At the front of a robot's elbow, a crossed roller bearing carries the forearm. Its outer ring is split and must be squeezed shut from the front, and the joint needs a shaft seal. One part should do both.

From the housing's front face, forward positive:
- the bearing's outer ring lies in a 100 mm bore with its front at −2; its width varies slightly
- eight M4 threads, 12 mm deep, on a 117 circle; the nose is about 131 mm across
- a lip seal, 80 × 100 × 10, runs on an 80 mm land
- the turning forearm, 104 mm across, begins at +15

At work, the forearm bends the bearing with up to 480 N m; after a crash the joint is checked. Outside there is spatter and mist, to IP54. Fitters must be able to get the part off again. A 4 mm gauge blade has to find a notch at the forearm's edge for zeroing; at zero the forearm's own notch is at nine o'clock, seen from the front, midway between two of the M4 threads. Build rate: 300 a year.

The ring must press on the bearing and nowhere else. So its spigot reaches 2 mm into the bore, while its flange stays 0.3 mm clear of the housing. All the pull of the screws then goes into the split ring, even if that is a little narrow. An O-ring in a shallow groove closes the 0.3 mm gap.

At 480 N m each screw sees 4 × 480 / (8 × 0.117) = 2.1 kN, about half of the 4 kN that 3 N m puts into an M4. They get no more: at the 7 kN that a class 12.9 screw can take, the flange would roll about its spigot, its rim would sink some 0.25 mm, and the gap would all but close. The screws' heads are sunk 4 mm and lie outside the forearm's 104 mm, so a key reaches them.

The ring's front stands 14 mm from the housing, which leaves 1 mm to the forearm and room for the 10 mm seal in a 100 mm seat. It is turned from thick 6061-T6 tube, the seal's side first. Two M3 threads take jacking screws, since the close spigot gives no grip for pulling. A notch 4 mm wide and 2 mm deep takes the gauge blade.

The model, in build123d:

```python
"""Nose ring."""

import math
from typing import NamedTuple
from build123d import *

class Reducer(NamedTuple):
    """Mounting sizes of a bought reducer. Its flange lies on z = 0 and its output looks toward +z."""

    flange_d: float
    flange_t: float
    pcd: float
    screws: int
    thread: int
    spigot_d: float
    spigot_h: float
    body_d: float
    body_h: float
    out_d: float
    out_h: float
    out_pcd: float
    out_screws: int
    out_thread: int
    out_depth: float


class Holes(NamedTuple):
    """Like round features on one face, whose z points out of the metal.

    kind: "drill", "ream", "tap" (blind), "tap through", "bore" (H7, with a lead-in), "pocket", "spot" (cleared up to `depth` above the face),
    "notch" (a slot that runs out away from the face's origin), or "slot" (a short, shut one that points at that origin).
    head: diameter and depth of a counterbore.
    """

    face: Plane
    at: list
    d: float
    depth: float
    kind: str = "drill"
    head: tuple = ()


def facing(origin, normal):
    """A face at origin. Its sketch stands upright, or runs along x if the face is level."""
    return Plane(origin, (1, 0, 0) if normal[2] else Vector(0, 0, 1).cross(Vector(normal)), normal)


def polar(r, angle):
    return r * math.cos(math.radians(angle)), r * math.sin(math.radians(angle))


def ring(pcd, count, start=None):
    """Points on a bolt circle; they straddle the x axis unless a start angle is given."""
    return [polar(pcd / 2, (180 / count if start is None else start) + k * 360 / count) for k in range(count)]


def grid(xs, ys):
    return [(x, y) for x in xs for y in ys]


def spigot_r(bore, play=None):
    """The radius of a spigot that slides into a bore."""
    return (bore - (play or FIT)) / 2


def square(w, h=None):
    return grid((-w / 2, w / 2), (-(h or w) / 2, (h or w) / 2))


UP, DOWN, FRONT, REAR, LEFT, RIGHT = (0, 0, 1), (0, 0, -1), (-1, 0, 0), (1, 0, 0), (0, -1, 0), (0, 1, 0)
CENTRE = [(0, 0)]
FIT = 0.04
LEAD_IN = 0.8
EDGE = 0.5
PITCH = {3: 0.5, 4: 0.7, 5: 0.8, 6: 1, 8: 1.25, 10: 1.5, 12: 1.75, 16: 2, 20: 2.5, 25: 1.5}
CLEAR = {3: 3.4, 4: 4.5, 5: 5.5, 6: 6.6, 8: 9, 10: 11, 12: 13.5, 16: 18}
GROOVE_W = 4
GROOVE_H = 2.3
SLOT_RUN = 2
NOTCH_W, NOTCH_RUN = 4, 12  # an axis is at zero when one gauge blade enters the notches on both sides of it
CLAMP_GAP = 0.3  # under a ring that clamps a bearing, so that all the pull of its screws goes into the bearing
J3_GEAR = Reducer(159, 16, 146, 16, 6, 112, 10, 130, 44, 108, 50, 84, 12, 8, 18)
J4_GEAR = Reducer(95, 8, 84, 12, 3, 74, 25.5, 74, 16, 62, 19, 46, 8, 4, 6)
NOSE_X, NOSE_R, NOSE_BORE, NOSE_RING_T, NOSE_PCD = -151, 64, 100, 14, 117
CASE_Y0 = -108
CASE_Y1 = 92
CASE_X1 = 80
J3_BOSS_R = 85
BAR_X0 = -88
BAR_X1 = 24
BAR_Y = 42
BAR_Z = 112
HATCH_W = 104
J3_SPIGOT_D = 128
J3_INLET_Y = 81
PEG_X = -111
PEG_Z = 45
PEG_STUD = 20
PEG_STUD_L = 30
J4_SEAT_X, J4_MOTOR_X, J4_CENTRES, J4_WALL = -116, -53, 72.34, 13
ROLLER_W = 13
ROLLER_SUNK = 2
ROLLER_X1 = NOSE_X + ROLLER_SUNK + ROLLER_W
NOSE_RING_R = 52.75
SLIDE_T = 5
SLIDE_SCREWS = square(20, 72)
TUBE_R = 52


def wrapped(circles, inset=0):
    """The outline that a cord makes round circles (x, y, radius), listed counter-clockwise."""
    circles = [(Vector(x, y), r - inset) for x, y, r in circles]
    pairs = list(zip(circles, circles[1:] + circles[:1]))
    turns = [math.degrees(math.atan2((b - a).Y, (b - a).X) - math.acos((ra - rb) / (b - a).length)) for (a, ra), (b, rb) in pairs]
    edges = []
    for k, ((a, ra), (b, rb)) in enumerate(pairs):
        span = (turns[k] - turns[k - 1]) % 360
        edges.append(Edge.make_three_point_arc(*(a + Vector(polar(ra, turns[k - 1] + span * f)) for f in (0, 0.5, 1))))
        edges.append(Edge.make_line(a + Vector(polar(ra, turns[k])), b + Vector(polar(rb, turns[k]))))
    return Face(Wire(edges))


def broken(outline, edge=EDGE):
    """The half section (r, z) of a turned piece, listed counter-clockwise, with its square outer corners chamfered."""
    points = []
    for before, here, after in zip(outline[-1:] + outline, outline, outline[1:] + outline[:1]):
        a, b = Vector(here) - Vector(before), Vector(after) - Vector(here)
        if here[0] > 0 and a.normalized().cross(b.normalized()).Z > 0.99 and min(a.length, b.length) > 2 * edge:
            points += [tuple(Vector(here) - a.normalized() * edge)[:2], tuple(Vector(here) + b.normalized() * edge)[:2]]
        else:
            points.append(here)
    return points


def half(outline, plane=Plane.XY):
    """A half section (r, z), ready to be revolved about the plane's z axis."""
    return Face(Wire.make_polygon([plane.from_local_coords((r, 0, z)) for r, z in outline]))


def spun(outline, plane=Plane.XY):
    """A half section revolved about the plane's z axis."""
    return Solid.revolve(half(outline, plane), 360, Axis(plane.origin, plane.z_dir))


def radial_slot(spot, width, runs):
    """A slot that points at the origin; the centres of its ends lie `runs` further out than the spot."""
    ends = [Vector(spot) + Vector(spot).normalized() * run for run in runs]
    return wrapped([(end.X, end.Y, width / 2) for end in ends])


def cutters(*tables):
    """The solids that tables of holes take away."""
    solids = []
    for face, at, d, depth, kind, head in tables:
        r = d / 2
        if kind in ("notch", "slot"):
            runs = (0, NOTCH_RUN) if kind == "notch" else (-SLOT_RUN / 2, SLOT_RUN / 2)
            solids += [Solid.extrude(face * radial_slot(spot, d, runs), face.z_dir * -depth) for spot in at]
            continue
        side = [(r, 0), (r, -depth)]
        if kind == "tap":
            side += [(r - PITCH[d] / 2, -depth), (r - PITCH[d] / 2, -depth - 3 * PITCH[d])]
        elif kind == "bore":
            side = [(r + LEAD_IN, 0), (r, -LEAD_IN), (r, -depth)]
        elif kind == "spot":
            side = [(r, depth), (r, 0)]
        if head:
            side = [(head[0] / 2, 0), (head[0] / 2, -head[1]), (r, -head[1]), *side[1:]]
        tool = spun([(0, side[0][1]), *side, (0, side[-1][1])])
        solids += [face.location * Pos(x, y) * tool for x, y in at]
    return solids


def clearing(tapped, top, head=(), face=Plane.XY):
    """Clearance holes that match tapped ones, in a piece that lies on `face` and is `top` thick."""
    return Holes(face.offset(top), tapped.at, CLEAR[tapped.d], top, "drill", head)


def case_threads(gear, face, depth, kind="tap"):
    return Holes(face, ring(gear.pcd, gear.screws), gear.thread, depth, kind)


def zero_notch(face, r, angle, depth):
    return Holes(face, [polar(r, angle)], NOTCH_W, depth, "notch")


def groove(face, r, w=GROOVE_W, depth=GROOVE_H):
    """The groove of an O-ring in a face."""
    return spun([(r - w / 2, -depth), (r + w / 2, -depth), (r + w / 2, 1), (r - w / 2, 1)], face)


NOSE_FACE, ROLLER_SEAT, J4_SEAT = (facing((x, 0, 0), FRONT) for x in (NOSE_X, ROLLER_X1, J4_SEAT_X))
LID_FACE, J3_BOSS_FACE, HATCH_FACE = facing((0, CASE_Y0, 0), LEFT), facing((0, CASE_Y1, 0), RIGHT), facing((CASE_X1, 0, 0), REAR)
J4_SLIDE_FACE = Plane((J4_MOTOR_X - SLIDE_T, 0, -J4_CENTRES), UP, REAR)
BAR_FACE, PEG_FACE = Plane.XY.offset(BAR_Z), facing((PEG_X, CASE_Y1, PEG_Z), RIGHT)
ELBOW_HOLES = {
    "Forearm bearing seat": Holes(NOSE_FACE, CENTRE, NOSE_BORE, ROLLER_X1 - NOSE_X, "bore"),
    "Room for the J4 reducer": Holes(ROLLER_SEAT, CENTRE, J4_GEAR.flange_d + 0.5, J4_SEAT_X - ROLLER_X1, "pocket"),
    "J4 reducer seat": Holes(J4_SEAT, CENTRE, J4_GEAR.spigot_d, J4_WALL + 1, "bore"),
    "J4 reducer screws": case_threads(J4_GEAR, J4_SEAT, 9, "tap"),
    "Nose ring screws": Holes(NOSE_FACE, ring(NOSE_PCD, 8), 4, 12, "tap"),
    "J3 flange seat": Holes(J3_BOSS_FACE, CENTRE, J3_SPIGOT_D, 28, "bore"),
    "J3 reducer screws": case_threads(J3_GEAR, J3_BOSS_FACE, 18),
    "J3 zero notch": zero_notch(J3_BOSS_FACE, J3_BOSS_R - 1, 135, 6),
    "Stop peg thread": Holes(PEG_FACE, CENTRE, PEG_STUD, PEG_STUD_L + 4, "tap"),
    "Way to the J3 grease inlet": Holes(facing((0, J3_INLET_Y, J3_BOSS_R + 1), UP), CENTRE, 11, J3_BOSS_R + 2 - J3_SPIGOT_D / 2),
    "Lid screws": Holes(LID_FACE, [(-53.5, 48), (-53.5, -46), (45, 36), (45, -36)], 4, 9, "tap"),
    "Hatch screws": Holes(HATCH_FACE, grid((-HATCH_W / 2 - 5.5, HATCH_W / 2 + 5.5), (-80, -42, -4)), 4, 9, "tap"),
    "J4 motor plate seats": Holes(J4_SLIDE_FACE, SLIDE_SCREWS, 14, 4, "spot"),
    "J4 motor plate screws": Holes(J4_SLIDE_FACE, SLIDE_SCREWS, 4, 9, "tap"),
    "Load pad threads": Holes(BAR_FACE, grid((BAR_X0 + 22, BAR_X1 - 18), (-BAR_Y, BAR_Y)), 8, 11, "tap"),
}
NOSE_SEAL_OD, NOSE_SEAL_W = 100, 10
NOSE_SEAL_Z, NOSE_SPIGOT_R, NOSE_FRONT = NOSE_RING_T - NOSE_SEAL_W - 0.3, spigot_r(NOSE_BORE), Plane.XY.offset(NOSE_RING_T)
NOSE_UNDERSIDE, NOSE_GROOVE_H = facing((0, 0, CLAMP_GAP), DOWN), GROOVE_H / 2 - CLAMP_GAP
NOSE_RING = broken([(NOSE_BORE / 2 - 4, -ROLLER_SUNK), (NOSE_SPIGOT_R, -ROLLER_SUNK), (NOSE_SPIGOT_R, CLAMP_GAP), (NOSE_R + 1.5, CLAMP_GAP), (NOSE_R, NOSE_RING_T),
                    (NOSE_SEAL_OD / 2, NOSE_RING_T), (NOSE_SEAL_OD / 2, NOSE_SEAL_Z), (NOSE_BORE / 2 - 4, NOSE_SEAL_Z)])
NOSE_RING_HOLES = {
    "Screws": clearing(ELBOW_HOLES["Nose ring screws"], NOSE_RING_T, (7.5, 4)),
    "Jacking threads": Holes(NOSE_FRONT, [polar(NOSE_PCD / 2, a) for a in (-37.5, -52.5)], 3, NOSE_RING_T - CLAMP_GAP, "tap through"),
    "J4 zero notch": zero_notch(NOSE_FRONT, TUBE_R + 3, 180, 2),
}

with BuildPart() as nose:
    revolve(half(NOSE_RING), Axis.Z)
    add([groove(NOSE_UNDERSIDE, NOSE_RING_R, GROOVE_W / 2, NOSE_GROOVE_H), *cutters(*NOSE_RING_HOLES.values())], mode=Mode.SUBTRACT)

result = nose.part
```
